Design the motor's half of a solar toy robot's gearbox, which is also its torso. Datum: hip axis on the joint plane; x toward the neck, y toward the chest, z outward.

- Cover half: meets at z = 0; 2 mm dowels, 3.8 long, at (10.5, 18.6), (27.5, −7.6), (35.5, 13.8).
- Motor: 6 × 12 mm along z at (−4.4, 17.6), front at z = −1.5, leads at its back. A child's finger pushes it home; its gear lies toward (0.7, 9.7).
- 1.5 mm shafts: (0, 0), right through; (0.7, 9.7), (9.7, −0.5) and (16.3, 6.6), ending by z = 8.4.
- Leg: eye at (13.8, 10.8), 3.88 mm wide at z = 9.5 and 3.75 mm at z = 15.6.
- Leg stay: 3.6 mm pin at (20.3, −6.1), barbs catching at z = 2.85.
- Shoulder: 3.6 mm hole at (30.8, −0.2); 11 × 4 mm hollow round (24.1, 5.0), its long side 38° below x, with a 3.6 mm wide window in its wall at (24.9, 1.8), from z = 16.5 to 18.7.
- Neck: 8 × 6.2 mm socket, ending at (43.1, 19.0), 46° above x; an edge for a latch at (38.3, 23.7), level with the socket's end.
- Drill shaft: 1.5 mm, along x on the joint plane at y = 6.6, borne near x = 26 and 31; its 5 mm coupling passes through the end wall.
- Wire guide: 3.9 mm wide and 5.6 mm high, slides along z into the chest wall at x = 4.4.
- The toy's three other builds: 3.4 mm pegs at (2.6, 16) and (28.9, 17.2), to z = 17.2; holes of 2.4 mm at (−2, 25) and 1.8 mm at (−12.7, 13.3); 2 mm prongs on the tail at y = −1.2 and 3.2; catch ribs on the back from x = 17 and 20.5.

Joints pull apart below 20 N. 200,000 a year.

Everything mates along z except the neck, so I mould this half in ABS and pull it along z, without slides. Its walls are 1.3 mm and it is 9.4 mm deep.

The motor needs a true position but an easy push. Its cup is 6.4 mm wide with three ribs. Two touch the can, on the side to which the gear mesh presses it, and the third stands 0.05 mm clear. Only a 1 mm crush rib at the foot of each grips, by 0.04 mm. A ledge stops the motor's back, and a channel beside it lets the leads out.

Shafts run in 3.8 mm bosses: blind holes end at z = 8.4, and the hip's goes through. The dowel sockets have three crush ribs each, since friction alone holds them.

Outside stand a tapered leg peg to z = 17, a plug and a hook for the shoulder, and half of a hollow tongue for the neck. Beside the tongue a 1.5 mm sprung leaf latches the neck and lets it go again.

CAD program (CadQuery, mm):

```python
"""Motor half."""

from math import atan, atan2, cos, degrees, radians, sin, tan
import cadquery as cq

WALL = 1.3
THIN_WALL = 1.1
SOCKET_WALL = 1.15
DRAFT, RIB_DRAFT = 1.0, 0.6
LEAD = 0.3  # lead-in on pegs, shafts and bores
CRUSH, CRUSH_RIBS, CRUSH_RIB_D = 0.04, 3, 0.6  # where friction alone holds a peg, crush ribs stand CRUSH into it
SNUG, RUN = 0.05, 0.1  # play of what only locates, and of what runs on steel
SEAT = 1.6  # straight length of a push fit; the rest is relieved, and has draft
PLAY, SPIN, BEARING = 0.25, 0.15, 0.12  # running fits, on the diameter: loose ones, wheels and arms, and those that keep the legs upright
FLOAT = 0.2  # end float
HOOK_T, HOOK_BARB, HOOK_NOSE, CREST = 1.2, 0.45, 1.5, 0.15  # snap hooks, with backs of 45 degrees
CENTRE = (0, 0)
WHEEL_D = 25.4
LEG = 44.3  # leg pivot to ankle
PIVOT = 17.5  # leg pivot above the hip shaft
THROW = 2.8  # of the eccentrics
SWING = degrees(atan(THROW / PIVOT))
ANKLE_Z = WHEEL_D / 2
HIP_Z = ANKLE_Z + LEG * cos(radians(SWING)) - PIVOT
CASE_TILT = 52  # the gearbox rises backward from the hip shaft
SHOULDER = (7.5, 60.2)
HEAD_AT, HEAD_TILT = (4.3, 94.7), 8  # middle of the panel
CENTRES, MOTOR_CENTRES = 9.72, 9.37  # contact ratios 1.4 and 1.2, and over 1.05 with all the bearings' play taken up
SHAFT_D = 1.5
FACE_W = 1.4
PINION_W = 3
LAYER = 2.6
WHITE_Z, WHITE_HUB = 2.9, (2, 5.6)
LONG_COLLAR = (2.8, WHITE_HUB[1], 6.3)
MOTOR_D = 6
MOTOR_L = 12
MOTOR_FRONT = -1.5
DRILL_RIBS, DRILL_RIB_W = (25, 30.3), 6  # bearings of the drill shaft
COUPLING_D = 5


def polar(radius, angle, centre=(0, 0)):
    return centre[0] + radius * cos(radians(angle)), centre[1] + radius * sin(radians(angle))


FIRST_WAY, MOTOR_WAY, THIRD_WAY, SHORT_WAY = 86, 123, -3, 47
HIP_AT = (0, 0)
FIRST_AT = polar(CENTRES, FIRST_WAY)
MOTOR_AT = polar(MOTOR_CENTRES, MOTOR_WAY, FIRST_AT)
THIRD_AT = polar(CENTRES, THIRD_WAY)
SHORT_AT = polar(CENTRES, SHORT_WAY, THIRD_AT)
PIVOT_AT = polar(PIVOT, 90 - CASE_TILT)
FIRST_Z = -2 * LAYER
THIRD_Z = 0
CASE = [(-10.4, -5, 2.5), (-5, -10.4, 2.5), (33, -10.4, 2), (35, -4, 2), (39.8, 0.5, 2), (41.4, 13.5, 2), (38, 16.7, 2), (22, 17, 4), (8, 22.9, 2), (-8, 22.9, 2), (-10.4, 20.5, 2)]
CASE_W, CASE_BEVEL = 9.4, 1.3
CASE_FLOOR = CASE_W - WALL
BACK_Y, TAIL_X, NOSE_X = CASE[8][1], CASE[0][0], CASE[5][0]
DOWELS = [(10.5, 18.6), (27.5, -7.6), (35.5, 13.8)]
DOWEL_D = 2
DOWEL_BOSS = 4.2
BOSS_D, PASSING, SHAFT_FLOOR = 3.8, 0.7, 8.4  # shaft bosses, their room to a passing gear, and the end of their holes
CUP_W, CUP_MOUTH, CUP_LEDGE, LEAD_WAY, LEAD_CHANNEL = 12.8, 1, 1, 25, 1.8
CUP_D = 6.4
CUP_RIB_W = 0.8
CUP_RIB_PLAY, CUP_GRIP = (0, 0, SNUG), 1
MOTOR_SEAT = [(-10, 13.1, 0.5), (-2.6, 13.1, 3), (0.2, 16, 3), (0.2, 22.4, 0.5), (-7.7, 22.4, 1), (-10, 20.2, 1)]
PEG_D = 3.4
BELLY_PEG, CHEST_PEG, PEG_W = (2.6, 16), (28.9, 17.2), 17.2
EYE_AT, EYE_D, EYE_BORE, EYE_W = (-2, 25), 5.4, 2.4, 3.6
SIDE_LUG_Y, SIDE_LUG, SIDE_LUG_Z, SIDE_LUG_BORE = 13.3, (4.6, 4.6), (5.2, 8), 1.8
PRONG_Y, PRONG, PRONG_W = (-1.2, 3.2), (4, 2), 3
RIB_X, RIB, RIB_W = (17, 20.5), (1.4, 1.2), 5  # catch ribs on the gearbox's back, used by the other builds
GUIDE_X = 4.4
GUIDE_L = 4
GUIDE_W = 5.6
TONGUE, TONGUE_ROOT = (4, 2.7, 8.9), -18.5  # the hollow post that carries the neck: half width, front and rear, in the head's frame
LATCH_Y, LATCH_T, LATCH_ROOT = -0.9, 1.5, -21.5  # the sprung leaf before it, which holds the neck down
SHOULDER_PEG_W, SHOULDER_PEG_D = 17.5, 3.6
SPIGOT_END, SPIGOT_W = 3.4, 16.4  # stands in the shoulder's hollow
SHOULDER_HOOK_X, SHOULDER_HOOK_W, SHOULDER_CATCH = 6.1, 3, 16.5
LINK_PIN_D = 3.6
LINK_PIN_W = 17
STAY_HEAD = (10, 12.2)
STAY_PIN = (2.85, 1.15)
STAY_BOSS = 6.6
STAY_WEB = 4.8
PAWL_AT = (17.3, 7.5)
BLOCK_L = 12
BLOCK_TILT = 14
BLOCK_ROOM = (-2, 9, -2, 2, 0.8)
SOCKET_END = -11
NECK_MOUTH = -16.2  # the tongue's socket stands on the gearbox


def across(at, turn=0):
    """A frame whose z runs along the robot's x, at (y, z)."""
    return cq.Location(cq.Plane.named("YZ", (0, *at))) * cq.Location((0, 0, 0), (0, 0, 1), turn)


XY = cq.Plane.named("XY")
GEARBOX = across((0, HIP_Z), CASE_TILT)
HEAD_SIDE_PLANE = cq.Plane(GEARBOX.inverse * across(HEAD_AT, HEAD_TILT))  # the head's y and z, seen in the gearbox
BLOCK_PLANE = cq.Plane(GEARBOX.inverse * across(SHOULDER, BLOCK_TILT))
STAY_AT = (PAWL_AT[0], HIP_Z + PIVOT + PAWL_AT[1] - ANKLE_Z)
STAY_IN_CASE = [round(v, 3) for v in (GEARBOX.inverse * cq.Location((0, *STAY_AT))).toTuple()[0][:2]]


def rise(length, angle=DRAFT):
    return abs(length) * tan(radians(angle))


def rect(x0, x1, y0, y1, radius=0):
    return [(x0, y0, radius), (x1, y0, radius), (x1, y1, radius), (x0, y1, radius)]


def around(at, width, height, radius=0):
    return rect(at[0] - width / 2, at[0] + width / 2, at[1] - height / 2, at[1] + height / 2, radius)


def outline(points, plane=XY, z=0, inset=0):
    """A wire of straight sides and round corners, moved in by inset."""
    corners = [cq.Vector(p[0], p[1]) for p in points]
    sense = 1 if sum(a.cross(b).z for a, b in zip(corners, corners[1:] + corners[:1])) > 0 else -1
    bends = []
    for k, corner in enumerate(corners):
        come, go = (corner - corners[k - 1]).normalized(), (corners[(k + 1) % len(corners)] - corner).normalized()
        turn = atan2(come.cross(go).z, come.dot(go))
        inward = cq.Vector(-come.y - go.y, come.x + go.x).normalized() * sense
        radius = points[k][2] and max(points[k][2] - (inset if turn * sense > 0 else -inset), 0.15)
        bends.append((corner + inward * (inset / cos(turn / 2)), radius * tan(abs(turn) / 2), come, go, abs(turn)))
    marks = []
    for k, (corner, reach, come, go, turn) in enumerate(bends):
        reach *= min(1, *(0.98 * (corner - other).Length / (reach + far + 1e-9) for other, far, *_ in (bends[k - 1], bends[(k + 1) % len(bends)])))
        marks.append((corner - come * reach, corner + (go - come).normalized() * (reach * tan(turn / 4)), corner + go * reach))
    wire = cq.Workplane(plane).workplane(offset=z).moveTo(marks[-1][2].x, marks[-1][2].y)
    for point, (start, middle, end) in zip(points, marks):
        wire = wire.lineTo(start.x, start.y)
        if point[2]:
            wire = wire.threePointArc((middle.x, middle.y), (end.x, end.y))
    return wire.close()


def prism(points, z0, z1, plane=XY):
    return outline(points, plane, z0).extrude(z1 - z0)


def stack(points, levels, plane=XY):
    """An outline lofted through levels of (z, inset)."""
    return cq.Workplane(obj=cq.Solid.makeLoft([outline(points, plane, z, inset).val() for z, inset in levels], True))


def drafted(points, z0, z1, plane=XY, inset=0, draft=DRAFT):
    """An outline drawn from z0 to z1, narrowing by the draft."""
    return stack(points, [(z0, inset), (z1, inset + rise(z1 - z0, draft))], plane)


def turned_plane(at, angle):
    """The plane z = 0 with its origin at that point and its x along the angle."""
    return cq.Plane(cq.Location((*at, 0), (0, 0, 1), angle))


def upright_plane(plane, at=(0, 0)):
    """The plane through at that holds that plane's x and its normal."""
    return cq.Plane(plane.toWorldCoords((*at, 0)), plane.xDir, -plane.yDir)


def turned(profile, at=(0, 0), plane=XY):
    """A profile of (radius, z) revolved about the plane's normal through at."""
    ends = [(0, profile[0][1]), *profile, (0, profile[-1][1])]
    return cq.Workplane(upright_plane(plane, at)).polyline(ends).close().revolve(360, (0, 0, 0), (0, 1, 0))


def boss(at, d, root, tip, plane=XY, draft=DRAFT):
    """A round boss, d across at its tip."""
    return turned([(d / 2 + rise(tip - root, draft), root), (d / 2, tip)], at, plane)


def peg(at, d, root, tip, draft=0):
    """A round peg with a lead-in."""
    return turned([(d / 2 + rise(tip - root, draft), root), (d / 2, tip - LEAD), (d / 2 - LEAD, tip)], at)


def bore(at, d, mouth, end, lead=LEAD, draft=0):
    """A round hole with a lead-in at its mouth."""
    step, r = lead if end > mouth else -lead, d / 2 + rise(end - mouth, draft)
    return turned([(r + lead, mouth), (r, mouth + step), (d / 2, end)] if lead else [(r, mouth), (d / 2, end)], at)


def plug(at, d, root, tip, plane=XY):
    """A push-fit peg: straight at its root, relieved and drafted beyond, so that only its seat grips."""
    seat, relieved = root + SEAT, d / 2 - SNUG
    end = relieved - rise(tip - seat, RIB_DRAFT)
    return turned([(d / 2, root), (d / 2, seat), (relieved, seat + LEAD), (end, tip - LEAD), (end - LEAD, tip)], at, plane)


def ribbed_socket(at, d, mouth, end):
    """A hole along z that holds a plug on crush ribs, which give to a thumb and still grip when the mouldings scatter."""
    wide, seat = (d + SPIN) / 2, mouth + SEAT
    hole = turned([(wide + LEAD, mouth), (wide, mouth + LEAD), (wide, seat), (wide - rise(end - seat, RIB_DRAFT), end)], at)
    r = CRUSH_RIB_D / 2
    for k in range(CRUSH_RIBS):
        hole = hole.cut(turned([(r / 2, mouth + LEAD), (r, mouth + 2 * LEAD), (r, end)], polar(d / 2 - 2 * CRUSH + r, 90 + 360 * k / CRUSH_RIBS, at)))
    return hole.union(bore(at, d - 2 * CRUSH, mouth, end, lead=0))  # a narrow land on each rib


def hook_head(catch, nose=HOOK_NOSE, thickness=HOOK_T):
    """The outline of a hook above its catch, with the barb along x."""
    crest = catch + HOOK_BARB
    return [(0, catch, 0), (HOOK_BARB, crest, 0), (HOOK_BARB, crest + CREST, 0), (-2 * SNUG, catch + nose, 0), (-thickness, catch + nose, 0), (-thickness, catch, 0)]


def hook_window(plane, root, catch, width):
    """The hole under a hook's barb, through which the mould's core rises."""
    lean = rise(catch - root, RIB_DRAFT)
    return prism(rect(-lean, HOOK_T, -width / 2 - lean, width / 2 + lean), root - WALL - FLOAT, root, plane)


def hook(plane, root, catch, width):
    """A snap hook that stands on a wall, with its barb along the plane's x."""
    stem = drafted(rect(-HOOK_T, 0, -width / 2, width / 2), catch, root, plane, draft=-RIB_DRAFT)
    return stem.union(prism(hook_head(catch), -width / 2, width / 2, upright_plane(plane)))


def case_shell(wall=0.0):
    """One half's skin, or the room that lies a wall inside it."""
    top, bevel = CASE_W - wall, CASE_BEVEL - wall / 2
    lean = wall + rise(top - bevel)
    return stack(CASE, [(0, wall), (top - bevel, lean), (top, lean + bevel)])


def case_half():
    """What the two halves share: shell, dowel bosses, drill-shaft ribs, and the pegs and lugs that the four builds use."""
    stay_end = STAY_PIN[0] + SNUG
    post, front, rear = TONGUE
    lean = rise(SOCKET_END - TONGUE_ROOT, RIB_DRAFT)
    tongue = [(front - lean, TONGUE_ROOT, 0), (rear + lean, TONGUE_ROOT, 0), (rear, SOCKET_END, 2 * LEAD), (front, SOCKET_END, 2 * LEAD)]
    latch = [(LATCH_Y - x, z, 0) for x, z, _ in [(0, LATCH_ROOT, 0), *hook_head(SOCKET_END, thickness=LATCH_T)[:-1], (-LATCH_T, LATCH_ROOT, 0)]]
    drill = cq.Plane.named("YZ", (0, SHORT_AT[1], 0))

    inside = boss(STAY_IN_CASE, STAY_BOSS, CASE_W, stay_end)
    inside = inside.union(drafted(rect(STAY_IN_CASE[0] - STAY_WEB / 2, STAY_IN_CASE[0] + STAY_WEB / 2, CASE[1][1], STAY_IN_CASE[1]), stay_end, CASE_W, draft=-DRAFT))
    for x in DRILL_RIBS:
        inside = inside.union(drafted(around((x + WALL / 2, SHORT_AT[1]), WALL, DRILL_RIB_W), 0, CASE_W, draft=-RIB_DRAFT))
    for at in DOWELS:
        inside = inside.union(boss(at, DOWEL_BOSS, CASE_W, 0))
    inside = inside.intersect(case_shell(WALL / 2))

    half = case_shell().union(boss(CHEST_PEG, PEG_D, 0, PEG_W, draft=RIB_DRAFT))
    eye = rect(EYE_AT[0] - EYE_D / 2, EYE_AT[0] + EYE_D / 2, BACK_Y - 1, EYE_AT[1] + EYE_D / 2)[:2] + around(EYE_AT, EYE_D, EYE_D, EYE_D / 2 - 0.1)[2:]
    half = half.union(drafted(eye, 0, EYE_W))
    for y in PRONG_Y:
        half = half.union(drafted(rect(TAIL_X - PRONG[0], TAIL_X + 1, y - PRONG[1] / 2, y + PRONG[1] / 2, 0.6), 0, PRONG_W))
    for x in RIB_X:
        half = half.union(drafted(rect(x, x + RIB[0], CASE[1][1] - RIB[1], CASE[1][1] + 1, 0.3), 0, RIB_W))
    lug = rect(TAIL_X - SIDE_LUG[0], TAIL_X + 1, SIDE_LUG_Y - SIDE_LUG[1] / 2, SIDE_LUG_Y + SIDE_LUG[1] / 2)
    half = half.union(drafted([(x, y, 2 * (x < TAIL_X)) for x, y, _ in lug], *SIDE_LUG_Z))
    half = half.union(boss(STAY_IN_CASE, STAY_BOSS, 0, STAY_HEAD[0] - FLOAT / 2, draft=RIB_DRAFT))
    for shape in (tongue, latch):
        half = half.union(drafted(shape, 0, post, HEAD_SIDE_PLANE, draft=RIB_DRAFT))
    half = half.cut(drafted(rect(front, rear, NECK_MOUTH - WALL, SOCKET_END, WALL + LEAD), 0, post - WALL, HEAD_SIDE_PLANE, WALL))
    half = half.cut(case_shell(WALL)).union(inside)
    half = half.cut(bore(EYE_AT, EYE_BORE, EYE_W, 0, lead=0, draft=DRAFT))
    half = half.cut(bore((TAIL_X - SIDE_LUG[0] / 2, SIDE_LUG_Y), SIDE_LUG_BORE, *SIDE_LUG_Z[::-1], lead=0))
    half = half.union(peg(BELLY_PEG, PEG_D, CASE_FLOOR, PEG_W, draft=RIB_DRAFT))
    half = half.union(plug((BLOCK_L, 0), SHOULDER_PEG_D, CASE_W, SHOULDER_PEG_W, BLOCK_PLANE))

    spigot = rect(BLOCK_ROOM[0], SPIGOT_END, *BLOCK_ROOM[2:])
    seat = SNUG + rise(SPIGOT_W - CASE_W, RIB_DRAFT)
    half = half.union(stack(spigot, [(CASE_W, SNUG), (SPIGOT_W - LEAD, seat), (SPIGOT_W, seat + LEAD)], BLOCK_PLANE))
    half = half.cut(drafted(spigot, CASE_FLOOR, SPIGOT_W - WALL, BLOCK_PLANE, SOCKET_WALL))

    shoulder_hook = cq.Plane(BLOCK_PLANE.toWorldCoords((SHOULDER_HOOK_X, BLOCK_ROOM[2] + 3 * SNUG, 0)), -BLOCK_PLANE.yDir, cq.Vector(0, 0, 1))
    half = half.union(hook(shoulder_hook, CASE_W, SHOULDER_CATCH, SHOULDER_HOOK_W))
    half = half.cut(hook_window(shoulder_hook, CASE_W, SHOULDER_CATCH, SHOULDER_HOOK_W))

    half = half.cut(bore(STAY_IN_CASE, LINK_PIN_D + BEARING, STAY_HEAD[0] - FLOAT / 2, STAY_PIN[1], draft=RIB_DRAFT))
    half = half.union(peg(PIVOT_AT, LINK_PIN_D, CASE_FLOOR, LINK_PIN_W, draft=RIB_DRAFT))
    half = half.cut(boss(CENTRE, SHAFT_D + RUN, DRILL_RIBS[0] - 1, DRILL_RIBS[1] + 2, drill, 0))
    return half.cut(boss(CENTRE, COUPLING_D + 2 * PLAY, NOSE_X - 5, NOSE_X + 1, drill, 0))


def bearing(half, at, mouth, hole, through=False, gear=None):
    """A boss on a half's floor, with a shaft's hole. gear: the way and the far face of a gear that passes, where only half the boss stands."""
    half = half.union(boss(at, BOSS_D, CASE_FLOOR, mouth, draft=RIB_DRAFT))
    half = half.cut(bore(at, hole, mouth, CASE_W if through else SHAFT_FLOOR, lead=0 if gear else LEAD, draft=RIB_DRAFT))
    if gear:
        toward, face = gear
        half = half.cut(drafted(rect(-LEAD, BOSS_D, -BOSS_D, BOSS_D), mouth, face + PASSING, turned_plane(at, toward)))
    return half


channel = polar(MOTOR_D / 2 + LEAD, LEAD_WAY, MOTOR_AT)
back = MOTOR_FRONT + MOTOR_L
seat = drafted(MOTOR_SEAT, CASE_W, CUP_MOUTH).intersect(case_shell(WALL / 2))
half = (
    case_half()
    .union(seat)
    .union(boss(MOTOR_AT, CUP_D + 2 * THIN_WALL, CASE_FLOOR, CUP_W))
    .union(boss(channel, LEAD_CHANNEL + 2 * THIN_WALL, CASE_FLOOR, CUP_W))
    .cut(bore(MOTOR_AT, CUP_D, CUP_MOUTH, back, lead=0, draft=RIB_DRAFT))
)
foot, r = CUP_D / 2 + LEAD, CRUSH_RIB_D / 2
for k, play in enumerate(CUP_RIB_PLAY):
    crest, angle = MOTOR_D / 2 + play, LEAD_WAY + 360 * (k + 0.5) / CRUSH_RIBS
    radial = upright_plane(turned_plane(MOTOR_AT, angle))
    half = half.union(prism([(foot, CUP_MOUTH, 0), (crest, CUP_MOUTH + WALL, 0), (crest, back, 0), (foot, back, 0)], -CUP_RIB_W / 2, CUP_RIB_W / 2, radial))
    half = half.union(turned([(r / 2, back - CUP_GRIP - 2 * LEAD), (r, back - CUP_GRIP), (r, back)], polar(MOTOR_D / 2 - CRUSH + r, angle, MOTOR_AT)))
half = half.cut(bore(MOTOR_AT, MOTOR_D - 2 * CUP_LEDGE, back, CUP_W - THIN_WALL, lead=0, draft=DRAFT))
way_out = turned_plane(MOTOR_AT, LEAD_WAY)
half = half.cut(drafted(rect(0, MOTOR_D / 2 + LEAD + LEAD_CHANNEL / 2, -LEAD_CHANNEL / 2, LEAD_CHANNEL / 2, 0.8), CUP_W - THIN_WALL, CUP_MOUTH, way_out, draft=-RIB_DRAFT))
half = half.cut(drafted(rect(0, MOTOR_D, -LEAD_CHANNEL / 2, LEAD_CHANNEL / 2), CASE_FLOOR, CUP_MOUTH, way_out, -0.1, -RIB_DRAFT))
half = bearing(half, HIP_AT, LONG_COLLAR[2] + FLOAT, SHAFT_D + RUN, through=True)
half = bearing(half, SHORT_AT, WHITE_HUB[1] + FLOAT, SHAFT_D + RUN)
half = bearing(half, THIRD_AT, THIRD_Z + FACE_W + PINION_W + FLOAT, SHAFT_D + SNUG)
half = bearing(half, FIRST_AT, FIRST_Z + FACE_W + PINION_W + FLOAT, SHAFT_D + SNUG, gear=(FIRST_WAY + 180, WHITE_Z + FACE_W))
for at in DOWELS:
    half = half.cut(ribbed_socket(at, DOWEL_D, 0, CASE_FLOOR - WALL))
half = half.cut(drafted(around((GUIDE_X, BACK_Y), GUIDE_L, 2 * WALL + 1), 0, GUIDE_W + 0.05))

result = half
```
